- Two racks, one on each jaw, mesh with a pinion and keep a gripper's jaws in step. 2,000 are needed a year.
- Datum: the pinion's axis, level with the rack's seat; y along the travel, jaws closed.
- Pinion: module 0.5, 22 teeth, 20 degrees, from 1.85 to 6.85 above the seat.
- Jaw: from y -12 to -1, with a wall at x 8.45 and a floor 0.3 below the seat. A thin steel strip fills the 0.3.
- The rack moves 10 toward -y, and 0.6 more when a buffer gives.
- Overhead, the roof is 7.3 above the seat.
- To keep chips out, the rack should still overlap the other jaw when open; that jaw then starts at y 21 on the rack. Nothing may pass y 22.4.
- 80 N at the teeth, reversing.

The overlap fixes the far end at y 22, 1 mm inside the other jaw when open. With the foot at y -12, the rack is 34 mm long.

It overhangs its jaw by up to 11 mm at the mesh. There, 29 N of separating force bends the 2.3 x 7 mm section behind the teeth with about 50 MPa, and the 80 N along the teeth, 1.8 mm off its middle, adds up to 28. The ground back bears on the jaw's wall and sets the angle. A 4.46 mm spigot through the strip fixes the place, and one M3 screw holds the low foot, so the screw head stays clear of the roof.

Twelve tooth gaps, from y -3.1 to 14.1, cover the travel with some to spare at each end. The gaps are cut 0.04 wider than standard for backlash, so the pinion can keep its standard form.

The steel is 16MnCr5, milled and toothed, with the teeth case-hardened 0.1 mm deep. Module 0.5 teeth hardened right through would be brittle at their tips.

CAD program (FreeCAD, mm):

```python
"""Rack. The origin is on the pinion's axis, level with the rack's underside."""

from math import cos, pi, radians, sin, tan

import FreeCAD as App
import Part
from FreeCAD import Vector

UP = Vector(0, 0, 1)
PLAY = 0.04
CORNER = 0.5
M3_CLOSE_WAY = 3.2
WIDTH = 57
ROOF = 16
JAW_LENGTH = 11
JAW_GAP = 2
JAW_AIR = 0.3
JAW_INNER, JAW_TOP = -JAW_GAP / 2, ROOF - JAW_AIR
JAW_OUTER = JAW_INNER - JAW_LENGTH
CHANNEL_Z = 8.4
MODULE, TEETH, PRESSURE_ANGLE = 0.5, 22, 20
BACKLASH = 0.04  # cut from the racks alone
PITCH_R, TOOTH_PITCH = MODULE * TEETH / 2, MODULE * pi
DEDENDUM = 1.25 * MODULE
RACK_GAPS = range(-2, 10)  # counted from the pinion's axis
RACK_TIP, RACK_BACK = PITCH_R - MODULE, 8.45
GUARD_THICK = 0.3
RACK_Z = CHANNEL_Z + GUARD_THICK
RACK_HEIGHT, RACK_END, RACK_FILLET = JAW_TOP - RACK_Z, 22, 2
FOOT_X, FOOT_Y, FOOT_HEIGHT = 1.5, -7, 3
FOOT_STEP = FOOT_Y + RACK_FILLET
RACK_SCREW_AT = (5.3, -8.9)
SPIGOT_SEAT_D, SPIGOT_LENGTH, SPIGOT_EDGE = 4.5, 1.6, 0.2  # the spigot locates a rack, and its back clocks it


slope = tan(radians(PRESSURE_ANGLE))
half_gap = (TOOTH_PITCH / 2 + BACKLASH) / 2
root = PITCH_R + DEDENDUM
at_tip, at_root = half_gap + MODULE * slope, half_gap - DEDENDUM * slope

sides = Part.makePolygon([
    Vector(RACK_TIP - RACK_FILLET, FOOT_Y, 0),
    Vector(FOOT_X, FOOT_Y, 0),
    Vector(FOOT_X, JAW_OUTER, 0),
    Vector(RACK_BACK, JAW_OUTER, 0),
    Vector(RACK_BACK, RACK_END - CORNER, 0),
    Vector(RACK_BACK - CORNER, RACK_END, 0),
    Vector(RACK_TIP + CORNER, RACK_END, 0),
    Vector(RACK_TIP, RACK_END - CORNER, 0),
    Vector(RACK_TIP, FOOT_STEP, 0),
])
inner_corner = Part.Arc(
    Vector(RACK_TIP, FOOT_STEP, 0),
    Vector(RACK_TIP - RACK_FILLET + RACK_FILLET * cos(pi / 4), FOOT_STEP - RACK_FILLET * sin(pi / 4), 0),
    Vector(RACK_TIP - RACK_FILLET, FOOT_Y, 0),
).toShape()
outline = Part.Wire(sides.Edges + [inner_corner])
rack = Part.Face(outline).extrude(UP * RACK_HEIGHT)

rack = rack.cut(Part.makeBox(WIDTH, JAW_LENGTH, RACK_HEIGHT,
                             Vector(-WIDTH / 2, FOOT_STEP - JAW_LENGTH, FOOT_HEIGHT)))

gap = Part.Face(Part.makePolygon([
    Vector(RACK_TIP, -at_tip, 0),
    Vector(root, -at_root, 0),
    Vector(root, at_root, 0),
    Vector(RACK_TIP, at_tip, 0),
    Vector(RACK_TIP, -at_tip, 0),
])).extrude(UP * RACK_HEIGHT)
rack = rack.cut([gap.translated(Vector(0, k * TOOTH_PITCH, 0)) for k in RACK_GAPS])

spigot_r = (SPIGOT_SEAT_D - PLAY) / 2
spigot = Part.makeCylinder(spigot_r, SPIGOT_LENGTH - SPIGOT_EDGE,
                           Vector(*RACK_SCREW_AT, SPIGOT_EDGE - SPIGOT_LENGTH))
spigot_edge = Part.makeCone(spigot_r - SPIGOT_EDGE, spigot_r, SPIGOT_EDGE,
                            Vector(*RACK_SCREW_AT, -SPIGOT_LENGTH))
rack = rack.multiFuse([spigot, spigot_edge])

rack = rack.cut(Part.makeCylinder(M3_CLOSE_WAY / 2, FOOT_HEIGHT + SPIGOT_LENGTH,
                                  Vector(*RACK_SCREW_AT, -SPIGOT_LENGTH)))

result = rack.removeSplitter()
Part.show(result)
```
